- The middle layer of a flat gearbox: it keeps two bearing plates apart and leaves room for three gears.
- Datum: middle of the short inner edge, x outward. The plates are 84 mm in x and 68 mm in y.
- Two gears, 33 mm over the teeth, at (22, ±15); one of 37.5 mm at (54.1, 12.2).
- The gears are 4.5 mm thick and run 0.5 mm above the lower plate; they must stay clear of the upper one.
- The lower plate is 5 mm thick and lies on a 3 mm floor. The larger gear sits on a servo under that floor, which holds the gear's top 13 mm above the floor's underside.
- M3 screws through the stack at (5, ±29) and (79, ±29); 3 mm dowels at (5, 0) and (79, 0).
- Load: the screws' clamping, and a share of 62 N on the inner edge when the jaws meet.
- Four a year, dry room.

This is a flat outline with holes, so it is laser-cut from acrylic sheet, and the sheet's thickness sets the gear room. The gears' top lies 5 mm above the lower plate. A 6 mm sheet leaves 1 mm over them, and a spacer 8% thin, 5.52 mm, still leaves 0.5 mm if the sheets under it are full. If those are 8% thin too, the upper plate comes down to 0.92 × (3 + 5 + 6) = 12.88 mm above the floor's underside, and the larger gear, whose top is at 13 mm, rubs on it. So the sheets for all three layers are measured before they are cut, and none more than 5% thin is used: this one must be at least 5.7 mm. That leaves 0.95 × 14 − 13 = 0.3 mm. Nor may the floor and the lower plate be more than 5% thick, since the larger gear's underside stays at 13 − 4.5 = 8.5 mm: that leaves 8.5 − 1.05 × 8 = 0.1 mm under it.

Each gear has a round opening with 0.75 mm of clearance at the teeth: 34.5 mm across for the two equal gears and 39 mm for the larger. A window of 49 × 50 mm joins them. The thinnest wall is 1.75 mm, beside the equal gears. That is acceptable because the clamping goes through the corners, and even all 62 N on the two such walls is only 62 / (2 × 1.75 × 6) = 3 MPa.

The screw holes are 3.4 mm and only clear their screws. The dowels do the locating, in 3.03 mm holes that slip over them. Those are drilled, since a laser cut is not accurate enough for that fit, and are chamfered underneath to find the dowels.

The part in build123d (millimetres):

```python
"""Gear spacer."""

import math
from build123d import *

CLEAR = {2: 2.4, 2.5: 2.9, 3: 3.4, 4: 4.5, 6: 6.6}  # clearance holes
LEAD_IN = 0.3
BOX_L, BOX_W = 84, 68
ROOM_T = 6
BOX_EDGE = 5
BOX_HOLES = [(x, y) for x in (BOX_EDGE, BOX_L - BOX_EDGE) for y in (BOX_EDGE - BOX_W / 2, BOX_W / 2 - BOX_EDGE)]
DOWEL_D = 3
DOWELS = [(BOX_EDGE, 0), (BOX_L - BOX_EDGE, 0)]
DOWEL_HOLE = DOWEL_D + 0.03
TUBE_X, TUBE_PITCH = 22, 30
TUBE_AXES = [(TUBE_X, -TUBE_PITCH / 2), (TUBE_X, TUBE_PITCH / 2)]  # axes of the two equal gears
MODULE = 1.5
TUBE_TEETH = 20
SERVO_TEETH = 23
GEAR_ROOM = 0.75
MESH_ANGLE, MESH_DISTANCE = -5, MODULE * (TUBE_TEETH + SERVO_TEETH) / 2
HORN_AXIS = (TUBE_X + MESH_DISTANCE * math.cos(math.radians(MESH_ANGLE)), TUBE_PITCH / 2 + MESH_DISTANCE * math.sin(math.radians(MESH_ANGLE)))
SERVO_WINDOW_L, SERVO_WINDOW_W = 41, 58


def round_edges(part, d, z):
    """The whole circles of diameter d at height z."""
    return [e for e in part.edges().filter_by(GeomType.CIRCLE) if e.is_closed and abs(2 * e.radius - d) + abs(e.arc_center.Z - z) < 0.001]


def box_layer(hole=CLEAR[3]):
    """What all five layers share: outline and corner holes. Each is as thick as its sheet."""
    with BuildSketch() as layer:
        Rectangle(BOX_L, BOX_W, align=(Align.MIN, Align.CENTER))
        with Locations(*BOX_HOLES):
            Circle(hole / 2, mode=Mode.SUBTRACT)
    return layer.sketch


with BuildPart() as plate:
    with BuildSketch():
        add(box_layer())
        with Locations(*TUBE_AXES):
            Circle(MODULE * (TUBE_TEETH / 2 + 1) + GEAR_ROOM, mode=Mode.SUBTRACT)
        with Locations(HORN_AXIS):
            Circle(MODULE * (SERVO_TEETH / 2 + 1) + GEAR_ROOM, mode=Mode.SUBTRACT)
        with Locations((HORN_AXIS[0] - 4, -4)):
            RectangleRounded(SERVO_WINDOW_L + 8, SERVO_WINDOW_W - 8, 6, mode=Mode.SUBTRACT)
    extrude(amount=ROOM_T)
    with Locations(*DOWELS):
        Hole(DOWEL_HOLE / 2)
    chamfer(round_edges(plate, DOWEL_HOLE, 0), LEAD_IN)

result = plate.part
```
